- Job: close the driver's side of an oil-filled gear case and hold the input shaft's outer bearing and seal.
- Datum: joint face, z = 0 rising towards the driver; wheel axis at the origin, shaft axis at x = 113.
- Bearing: 110 mm outside, 27 wide, outer face at z = 39.7, needing 0.3 mm end float; 4.3 kN radial, 2.4 kN axial.
- Seal 50 x 68 x 8, its track on the shaft from z = 41 to 61; 0.4 bar behind it. Coupling starts at z = 65.
- Housing: M8 threads at (181.4, ±39.5), (116.3, ±78.7), (41.5, ±92.1), (-37.9, ±91.5), (-91.5, ±37.9), for 50 mm screws with 1.6 mm washers, 28 mm engaged. Dowels 5 mm, 5 proud, at (164.4, -61.3) and (-60.2, 79.9).
- O-ring in the housing's rim, 89 mm from the wheel axis and 69 mm from the shaft's.
- Wheel bolt reaches z = 21.5 at the origin.
- Must come off the dowels on site.
- Room 330 x 235 mm. Yearly need: 3,000.

Bearing position decides this part. The 110 H7 seat ends at z = 40, which leaves the 0.3 mm of float, and its ledge takes the thrust. One dowel enters a close round hole. The far one enters a slot 6 mm long, so spacing errors cannot bind while the cover still cannot turn.

I cast it in A356-T6 in a metal die, with 5 mm walls and hollow raised lobes. The seal presses against a 3 mm shoulder with a 62 mm opening. A circlip groove 0.35 mm outside the seal holds it against the pressure, and the groove's inner edge is chamfered so that the seal passes it unharmed. The seal boss ends at z = 61.5, clear of the coupling.

The screw heads sit in 16 mm counterbores with their seat at z = 20.5, which gives the 28 mm of engagement. Four lugs are tapped M8 right through, so jacking screws can push the cover off.

The part in build123d (millimetres):

```python
"""Cover."""

import functools
import math
from build123d import *

CENTRES = 113
EGG_STEP = 20  # the small end's radii are so much less than the large end's
LEAN = math.degrees(math.asin(EGG_STEP / CENTRES))  # of the straight sides
CASE_R, WALL, DRAFT, CASE_ROUND = 90, 5, 1.5, 10
RIM_R, RIM_T, RAMP_BLEND = 100, 9.5, 14
BOSS_R, BOSS_BLEND, BOSS_PITCH_R = 12.5, 8, 99
END_BOSSES = 30  # degrees to each side, at the small end
SIDE_PITCH_R, SIDE_BOSSES = 98, (24.5, 100.5)  # along the straight sides, from the large end
JACK_LUG_R, DOWEL_LUG_R, LUG_BLEND = 10, 7, 4
STOCK, LEAD = 1.2, 2  # on cast faces that are machined, and the lead-ins of seats
SINK = 0.03  # a dome stands so far inside its boss
POINT = 0.18  # length of a 140 degree drill point, in diameters


def round_wheel(angle, r=BOSS_PITCH_R):
    return Rot(0, 0, angle) * Pos(r, 0)


def round_pinion(angle, r=BOSS_PITCH_R):
    return Pos(CENTRES, 0) * round_wheel(angle, r - EGG_STEP)


PINION_AXIS = Pos(CENTRES, 0)
BOSSES = [round_pinion(-END_BOSSES), round_pinion(END_BOSSES)]
BOSSES += [round_wheel(90 - LEAN, SIDE_PITCH_R) * Pos(0, -s) for s in SIDE_BOSSES[::-1]]
BOSSES += [round_wheel(a) for a in (112.5, 157.5, -157.5, -112.5)]
BOSSES += [round_wheel(LEAN - 90, SIDE_PITCH_R) * Pos(0, s) for s in SIDE_BOSSES]
JACK_LUGS = [round_pinion(75), round_wheel(145), round_wheel(-145), round_pinion(-75)]
HOUSING_DOWELS, COVER_DOWELS = ([round_pinion(50 * side, RIM_R), round_wheel(-127 * side, RIM_R)] for side in (1, -1))
CLEAR_D = 9
COVER_TOP, STEP_TOP, LOBE_TOP, SEAL_BOSS_TOP = 43, 48, 53, 61.5
COVER_BOSS_L, COVER_NOSE, COVER_LUG_L = 30, 2.5, 20
COVER_LUGS = [(JACK_LUGS, JACK_LUG_R, COVER_LUG_L, 2), (COVER_DOWELS, DOWEL_LUG_R, 10, 2)]
STEP_D, SEAL_BOSS_D = 117, 85
LOBE_CENTRE, LOBE_R, CHANNEL, STAR_R, LOBE_SLOPE = 100, 64, 7, 73, 20
COUNTERBORE_D, SCREW_SEAT = 16, 20.5
JACK_RELIEF_D, JACK_RELIEF = 14, 5.5  # cored under each jacking hole, so that a fixture's screw lies below the joint
COVER_SEAT, COVER_RING = 40, 14  # bearing shoulder, and the mouth of its seat
REAR_BEARING = (50, 110, 27)  # 6310
SEAL_OD = 68
CLIP_GROOVE_D = 71
CLIP_GROOVE_W = 2.65
CLIP_Z, CLIP_LEAD = SEAL_BOSS_TOP - 4.5 - CLIP_GROOVE_W, 0.8  # the groove's inner edge is chamfered, as the seal passes it
SEAL_FLOOR, SEAL_STOP_D = 46, 62  # the shoulder that the seal is pressed against
DOWEL_L = 12
DOWEL_IN = 7
DOWEL_DRILL = 4.8
DOWEL_SLIP_D = 5.02
DOWEL_SLOT_L, DOWEL_DEPTH = 6, DOWEL_L - DOWEL_IN + 1  # the cover's hole far from the pinion is a slot, in line with both dowels
DOWEL_SLOT = Location(Plane(COVER_DOWELS[1].position, COVER_DOWELS[0].position - COVER_DOWELS[1].position, (0, 0, 1)))
SCREW_D = 8
BORE_D = 40
UP = (Align.CENTER, Align.CENTER, Align.MIN)


def egg(r):
    """The case's outline, with radius r at the large end."""
    up, down, small = Vector(1, 0).rotate(Axis.Z, 90 - LEAN), Vector(1, 0).rotate(Axis.Z, LEAN - 90), r - EGG_STEP
    with BuildSketch(mode=Mode.PRIVATE) as outline:
        with BuildLine():
            large_end = ThreePointArc(up * r, (-r, 0), down * r)
            small_end = ThreePointArc(down * small + (CENTRES, 0), (CENTRES + small, 0), up * small + (CENTRES, 0))
            Line(large_end @ 1, small_end @ 0)
            Line(small_end @ 1, large_end @ 0)
        make_face()
    return outline.sketch


def section(points):
    """A half section in the XZ plane, through points (r, z) or (r, z, corner radius)."""
    with BuildSketch(mode=Mode.PRIVATE) as half:
        Polygon(*[p[:2] for p in points], align=None)
        for r, z, radius in [p for p in points if len(p) > 2]:
            fillet(half.vertices().sort_by_distance((r, z))[0], radius)
    return Plane.XZ * half.sketch


def turned(points):
    with BuildPart(mode=Mode.PRIVATE) as body:
        revolve(section(points), Axis.Z)
    return body.part


def drafted(outline, z, height, taper=DRAFT, edge=0):
    """An outline at z, raised with draft, its top edge rounded."""
    with BuildPart(mode=Mode.PRIVATE) as body:
        for face in (Pos(0, 0, z) * outline).faces():
            extrude(face, amount=height, taper=taper)
        if edge:
            fillet(body.edges().group_by(Axis.Z)[-1], edge)
    return body.part


def drawn_in(z):
    return z * math.tan(math.radians(DRAFT))


def ear(r):
    """Section of a boss or lug: round outside, square towards the wall."""
    with BuildSketch(mode=Mode.PRIVATE) as outline:
        Circle(r)
        Rectangle(20, 2 * r, align=(Align.MAX, Align.CENTER))
    return outline.sketch


def disc(r, at=Pos(0, 0)):
    with BuildSketch(mode=Mode.PRIVATE) as outline:
        with Locations(at):
            Circle(r)
    return outline.sketch


def pocket(face, z, floor, corner, edge):
    """A cored pocket from z to its floor, with draft, round corners and a round bottom edge."""
    with BuildPart(mode=Mode.PRIVATE) as core:
        with BuildSketch(Plane.XY.offset(z)) as outline:
            add(face)
            fillet(outline.vertices(), corner)
        extrude(amount=floor - z)
        draft(core.faces().filter_by(Plane.XY, reverse=True), Plane.XY.offset(z), DRAFT)
        fillet(core.edges().group_by(Axis.Z)[-1], edge)
    return core.part


def blind_hole(d, depth, drill_d, drill_depth):
    """A tapped or reamed hole along +z, with its drill's run-out and point."""
    return turned([(0, 0), (d / 2, 0), (d / 2, depth), (drill_d / 2, depth), (drill_d / 2, drill_depth), (0, drill_depth + POINT * drill_d)])


def seat(d, mouth, floor, lead=LEAD):
    """A bored seat with a 30 degree lead-in at its mouth."""
    inside = mouth + math.copysign(lead, floor - mouth)
    return turned([(0, mouth), (d / 2 + lead * math.tan(math.radians(30)), mouth), (d / 2, inside), (d / 2, floor), (0, floor)])


def case_half(height, boss_l, nose, lugs):
    """The solid that housing and cover start from: tub, rim, blended screw bosses and lugs."""
    neck = boss_l - nose
    with BuildPart(mode=Mode.PRIVATE) as half:
        add(drafted(egg(RIM_R), 0, RIM_T))
        extrude(half.faces().sort_by(Axis.Z)[-1], amount=RIM_R - CASE_R + 2, taper=45)
        fillet(half.edges().group_by(Axis.Z)[2], 3)
        add(drafted(egg(CASE_R), 0, height, edge=CASE_ROUND))
        fillet(half.edges(Select.NEW), RAMP_BLEND)
        with Locations(BOSSES):
            add(drafted(ear(BOSS_R), 0, neck))
        fillet(half.edges(Select.NEW).filter_by_position(Axis.Z, 0.1, neck - 0.1), BOSS_BLEND)
        with BuildSketch(mode=Mode.PRIVATE) as noses:  # the bosses' domed ends run straight into the wall
            add(egg(CASE_R - drawn_in(neck) - SINK))
            with Locations(BOSSES):
                add(ear(BOSS_R - drawn_in(neck) - SINK))
            fillet(noses.vertices(), BOSS_BLEND + SINK)
        add(drafted(noses.sketch, neck - 1, nose + 1, taper=0, edge=nose + 0.1))
        for places, r, length, edge in lugs:
            with Locations(places):
                add(drafted(ear(r), 0, length, edge=edge))
            fillet(half.edges(Select.NEW).filter_by_position(Axis.Z, 0.1, height), LUG_BLEND)
    return half.part


def relief(inset, clear_r):
    """Outlines of the cover's three lobes and of the star between them, clear of the pinion by clear_r."""
    with BuildSketch(mode=Mode.PRIVATE) as lobes:
        with PolarLocations(LOBE_CENTRE, 3, 60):
            Circle(LOBE_R - inset)
        add(egg(CASE_R - CASE_ROUND - 3 - inset), mode=Mode.INTERSECT)
        add(disc(STEP_D / 2 + 4 + inset, PINION_AXIS), mode=Mode.SUBTRACT)
        fillet(lobes.vertices(), 10 - inset)
    with BuildSketch(mode=Mode.PRIVATE) as star:
        Circle(STAR_R - inset)
        with PolarLocations(LOBE_CENTRE, 3, 60):
            Circle(LOBE_R + CHANNEL + inset, mode=Mode.SUBTRACT)
        add(disc(clear_r, PINION_AXIS), mode=Mode.SUBTRACT)
        fillet(star.vertices(), 14 - inset)
    return lobes.sketch + star.sketch


@functools.cache
def cover_outside():
    with BuildPart(mode=Mode.PRIVATE) as outside:
        add(case_half(COVER_TOP, COVER_BOSS_L, COVER_NOSE, COVER_LUGS))
        add(drafted(relief(0, BORE_D / 2), COVER_TOP, LOBE_TOP - COVER_TOP, LOBE_SLOPE, edge=6))
        fillet(outside.edges(Select.LAST).group_by(Axis.Z)[0], 2.5)
        add(PINION_AXIS * turned([(0, COVER_TOP - 2), (STEP_D / 2 + 2, COVER_TOP - 2), (STEP_D / 2 - 2, STEP_TOP, 3), (SEAL_BOSS_D / 2, STEP_TOP, 3),
                                  (SEAL_BOSS_D / 2 - 0.7, SEAL_BOSS_TOP, 3), (0, SEAL_BOSS_TOP)]))
        fillet(outside.edges(Select.NEW), 2)
        with Locations(PINION_AXIS * Pos(0, 0, SEAL_BOSS_TOP) * Rot(180, 0, 0)):
            add(drafted(disc(SEAL_OD / 2 - STOCK), 0, SEAL_BOSS_TOP - SEAL_FLOOR - STOCK, edge=1), mode=Mode.SUBTRACT)
    return outside.part


@functools.cache
def cover_room():
    """The oil room, with hollow lobes and the cored seats"""
    seat_r, roof = REAR_BEARING[1] / 2, COVER_TOP - WALL
    with BuildSketch(mode=Mode.PRIVATE) as beside_bearing:
        add(egg(CASE_R - WALL))
        with Locations(PINION_AXIS):
            Circle(seat_r + WALL, mode=Mode.SUBTRACT)
            with Locations((-25, 0)):
                Rectangle(2 * CASE_R, 2 * CASE_R, align=(Align.MIN, Align.CENTER), mode=Mode.SUBTRACT)
    with BuildPart(mode=Mode.PRIVATE) as room:
        add(drafted(egg(CASE_R - WALL), 0, COVER_RING, edge=3))
        add(pocket(beside_bearing.face(), 0, roof, 6, 4))
        add(drafted(relief(3.5, seat_r + 11), roof, LOBE_TOP - COVER_TOP, LOBE_SLOPE, edge=2))
        add(drafted(disc(seat_r - STOCK, PINION_AXIS), COVER_RING, COVER_SEAT - STOCK - COVER_RING, edge=1))
        add(drafted(disc(seat_r - WALL, PINION_AXIS), COVER_RING, COVER_TOP - COVER_RING, edge=1))
        add(drafted(disc(SEAL_STOP_D / 2 - STOCK, PINION_AXIS), COVER_TOP, SEAL_FLOOR + STOCK - COVER_TOP))
        with Locations(JACK_LUGS):
            add(drafted(disc(JACK_RELIEF_D / 2), 0, JACK_RELIEF, 2 * DRAFT, edge=1.5))
    return room.part


with BuildPart() as cover:
    add(cover_outside())
    add(cover_room(), mode=Mode.SUBTRACT)
    with Locations(PINION_AXIS):
        add([seat(REAR_BEARING[1], COVER_RING, COVER_SEAT), seat(SEAL_OD, SEAL_BOSS_TOP, SEAL_FLOOR), seat(SEAL_OD, CLIP_Z, SEAL_FLOOR, CLIP_LEAD)], mode=Mode.SUBTRACT)
        Cylinder(SEAL_STOP_D / 2, SEAL_BOSS_TOP, align=UP, mode=Mode.SUBTRACT)
        with Locations((0, 0, CLIP_Z)):
            Cylinder(CLIP_GROOVE_D / 2, CLIP_GROOVE_W, align=UP, mode=Mode.SUBTRACT)
    with Locations([boss * Pos(0, 0, COVER_BOSS_L) for boss in BOSSES]):
        CounterBoreHole(CLEAR_D / 2, COUNTERBORE_D / 2, COVER_BOSS_L - SCREW_SEAT, COVER_BOSS_L)
    with Locations(JACK_LUGS):  # M8 for jacking screws
        Cylinder(SCREW_D / 2, COVER_BOSS_L, align=UP, mode=Mode.SUBTRACT)
    add(COVER_DOWELS[0] * blind_hole(DOWEL_SLIP_D, DOWEL_DEPTH, DOWEL_DRILL, DOWEL_DEPTH + 1), mode=Mode.SUBTRACT)
    with BuildSketch(DOWEL_SLOT):
        SlotOverall(DOWEL_SLOT_L, DOWEL_SLIP_D)
    extrude(amount=DOWEL_DEPTH, mode=Mode.SUBTRACT)

result = cover.part
```
